- 600 a year, for the two driven wheels of an indoor warehouse robot.
- It grips the floor and passes on drive and braking forces.
- Seat: an aluminium rim, 155 mm in diameter and 46 mm wide, with plain cylindrical outside. The end caps beside it are 154 mm across.
- The axle runs 85 mm above the floor.
- Load: 195 N all the time, 280 N on a bump. Torque up to 16 N m.
- Speed 1.5 m/s on smooth concrete. The robot often turns on the spot, which scrubs the tread.
- It must not creep round or off the rim.

Grip, scrubbing and a firm hold on a smooth rim point to a tough elastomer that bonds as it is moulded. TPU is injected over the finished, primed rim, so there is no separate fitting and no groove to machine. At 16 N m the bond carries 206 N over 22,400 mm², about 0.01 MPa.

The outside is 170 mm at the middle, for the 85 mm axle height, which makes the tread 7.5 mm thick there. The radius falls by 1 mm towards each side. This crown keeps the contact near the wheel's middle, so a turn on the spot scrubs less than it would across a flat 46 mm tread.

The crown also gives the mould its parting line: from there the diameter only shrinks, so both halves draw off without undercuts. Corners of 3 mm radius leave no sharp edge to tear.

CAD program (FreeCAD, mm):

```python
"""Tyre."""

import math

import FreeCAD as App
import Part
from FreeCAD import Vector

WHEEL_D = 170
WHEEL_W = 46
TYRE_CROWN, TYRE_R = 1, 3
RIM_D = 155

edge = WHEEL_D / 2 - TYRE_CROWN

# crown arc through both edges and the middle of the tread
crown_r = ((WHEEL_W / 2) ** 2 + TYRE_CROWN ** 2) / (2 * TYRE_CROWN)
crown_x = edge + TYRE_CROWN - crown_r

# shoulder rounding, tangent to the side and to the crown
round_z = WHEEL_W / 2 - TYRE_R
angle = math.asin(round_z / (crown_r - TYRE_R))
round_x = crown_x + (crown_r - TYRE_R) * math.cos(angle)
mid_angle = (angle + math.pi / 2) / 2

tread_x = round_x + TYRE_R * math.cos(angle)
tread_z = round_z + TYRE_R * math.sin(angle)
mid_x = round_x + TYRE_R * math.cos(mid_angle)
mid_z = round_z + TYRE_R * math.sin(mid_angle)

side_top = Vector(round_x, 0, WHEEL_W / 2)
side_bottom = Vector(round_x, 0, -WHEEL_W / 2)
rim_top = Vector(RIM_D / 2, 0, WHEEL_W / 2)
rim_bottom = Vector(RIM_D / 2, 0, -WHEEL_W / 2)
tread_top = Vector(tread_x, 0, tread_z)
tread_bottom = Vector(tread_x, 0, -tread_z)

section = Part.Wire([
    Part.LineSegment(side_top, rim_top).toShape(),
    Part.LineSegment(rim_top, rim_bottom).toShape(),
    Part.LineSegment(rim_bottom, side_bottom).toShape(),
    Part.Arc(side_bottom, Vector(mid_x, 0, -mid_z), tread_bottom).toShape(),
    Part.Arc(tread_bottom, Vector(WHEEL_D / 2, 0, 0), tread_top).toShape(),
    Part.Arc(tread_top, Vector(mid_x, 0, mid_z), side_top).toShape(),
])
tyre = Part.Face(section).revolve(Vector(0, 0, 0), Vector(0, 0, 1), 360)

result = tyre
Part.show(result)
```
